- Gripping face of a robot's finger, for cards and for sticks of 8 to 20 mm, up to 50 g.
- Datum: the finger's pivot; x away from the facing finger, y towards the tip.
- Pocket in the finger, open to both sides: back at x −13.6 mm from y 38 to 55 mm; mouth from (−19, 39) to (−19.6, 54).
- The finger is 6 mm thick and runs between close cheeks and through a slot, so nothing may stand out sideways.
- A mirrored pad faces it across x −20 mm when shut.
- Grip: 1.3 N in use, 4 N with the servo stalled.
- Visible on a white head; indoor use; 10 a year.

Friction has to hold the prop: at 0.7, two pads pressed with 1.3 N hold 1.8 N, against a weight of 0.5 N. White NBR of 60 Shore A is soft enough to grip. The outline is flat and the number small, so it is laser-cut from 6 mm sheet, flush with the finger's sides.

The back fills the pocket, which is 17 mm long inside and 15 mm at its mouth. This dovetail holds the pad in if the glue lets go.

The face has two zones. Near the tip a 3 mm flat stands 0.1 mm short of the middle plane, so two pads pinch a card. Below it lies a V, 12 mm long and 3.3 mm deep, with its root at y 45 mm. Two such Vs cup a stick and keep it from sliding up or down the fingers. At the root of the V, 3 mm of rubber is left.

The part in FreeCAD (millimetres):

```python
"""Jaw pad. White rubber, flush with the jaw's sides"""

import FreeCAD as App
import Part
from FreeCAD import Vector

RUBBER_T = 6
MODULE = 1.25
JAW_TEETH = 32
PIVOT_Y = MODULE * JAW_TEETH / 2
PIVOT_Z = 22
JAW_NOSE = [(0.4, 76), (2, 81), (6, 86)]
JAW_THROAT = [(6.5, 42), (4, 52), (1, 61)]
PAD_FACE = [(0.1, 76), (0.1, 73), (3.4, 67)]  # a flat for thin things, and a V that cups rods of 6 to 25
PAD_ROOT = [(6.4, 60), (6.4, 77)]  # dovetailed into the finger


def about_pin(line):
    return [(x - PIVOT_Y, z - PIVOT_Z) for x, z in line]


PAD_OUTLINE = about_pin([JAW_THROAT[-1], *PAD_ROOT, JAW_NOSE[0], *PAD_FACE])

points = [Vector(x, y, -RUBBER_T / 2) for x, y in PAD_OUTLINE]
outline = Part.makePolygon(points + points[:1])
pad = Part.Face(outline).extrude(Vector(0, 0, RUBBER_T))

result = pad
Part.show(result)
```
